This piece ends the outward stroke of a small air cylinder and rides on the piston.

Take the piston's front face as datum. The piston is 19.5 mm across. A hub, 14.6 mm across, stands 2 mm ahead of that face, and a spring works inside the hub. With the piston at rest, the flat stop face is 8.2 mm ahead; it is solid out to 20 mm across. The bore round the stop is 20.8 mm.

The stroke must be 5 mm, +1 / 0. The moving mass of 1.03 kg arrives at up to 500 mm/s, with 314 N of air thrust still behind it. Hub and stop face must never touch. It has to hold on by itself during assembly and service. Plan for 8,000 a year, from -20 to +80 °C.

A 3 mm ring leaves 8.2 − 3 = 5.2 mm of stroke, just over the 5 mm asked. It stands 1 mm ahead of the hub, and that is all it may yield.

The blow brings 0.13 J, and the air adds its thrust over the distance yielded. Polyurethane of 92 Shore A on 130 mm² should give about 15 percent, or 0.45 mm, at a peak near 1.2 kN. That is an estimate to be tested. Standing at 10 bar, the ring carries 314 / 130 = 2.4 MPa.

The 14 mm hole is stretched over the 14.6 mm hub, so the ring needs no glue or groove. It is 19 mm outside when free and about 19.5 mm on the hub, level with the piston's edge, with some 0.65 mm a side to bulge at the stop.

With a plain rectangular section, it is parted off polyurethane tube of that size and needs no mould.

The model, in build123d:

```python
"""Front buffer."""

from build123d import *

BUFFER_T = 3
RING_OD, RING_ID = 19, 14  # front buffer, stretched over the piston's hub
UP = (Align.CENTER, Align.CENTER, Align.MIN)

with BuildPart() as ring:
    Cylinder(RING_OD / 2, BUFFER_T, align=UP)
    Hole(RING_ID / 2)

result = ring.part
```
